- Guides and protects vacuum hoses that run along the side of a board gripper to its rear cups.
- Contents: eight polyurethane hoses, 6 mm outside, threaded through at assembly and replaced now and then.
- It is joined to the top of a welded aluminium side rail. Free width there is 61 mm, from the rail's outer edge to the foot of a sloping plate.
- Along the rail it should cover at least 350 mm of the stretch between 150 and 650 mm from the middle.
- Boards, stacks and hands may knock it. It carries no planned load.
- Its weight comes off the payload.
- Two on each side of the gripper: 1,600 a year.

Clips would hold the hoses but leave them open to knocks, and a folded channel needs a lid. A closed tube guards them on all sides, and a fitter simply pushes new hoses through.

I use aluminium box tube, 38.1 × 50.8 mm with 3 mm walls. Its flat side sits on the rail without fitting. Standing on the narrow side, it leaves 23 mm of the 61 mm width for weld fillets and the torch. Inside, 32 × 45 mm gives the eight hoses about six times their own area, so one can be changed without pulling out the rest.

Each piece is 410 mm long, sawn square, with no holes or bends. It weighs 0.55 kg, so the set of four costs 2.2 kg of payload. In 6061-T6 it welds to the rail and is powder-coated with the finished frame.

Sharp sawn edges would chafe the hoses where they bend out toward the cups, and could cut a hand. So both ends are deburred and rounded to 1 mm, inside and out, before the tube is welded on. That leaves 1 mm of flat on the 3 mm wall.

CAD program (CadQuery, mm):

```python
"""Hose duct. x runs along the rail, and z is up. The origin is the middle of the tube: on the gripper it lies
395 mm from the rail's middle, 25.4 mm above the rail's top and 25 mm in from its outer edge."""

import cadquery as cq

RAIL_WALL = 3
DUCT_W, DUCT_H, DUCT_FROM, DUCT_TO = 38.1, 50.8, 190, 600
END_ROUND = 1  # on the sawn ends, inside and out: hoses bend over them, and hands may knock them
length = DUCT_TO - DUCT_FROM
wide = DUCT_W
high = DUCT_H

tube = (
    cq.Workplane("YZ")
    .rect(wide, high)
    .rect(wide - 2 * RAIL_WALL, high - 2 * RAIL_WALL)
    .extrude(length / 2, both=True)
    .faces("<X or >X")
    .edges()
    .fillet(END_ROUND)
)

result = tube
```
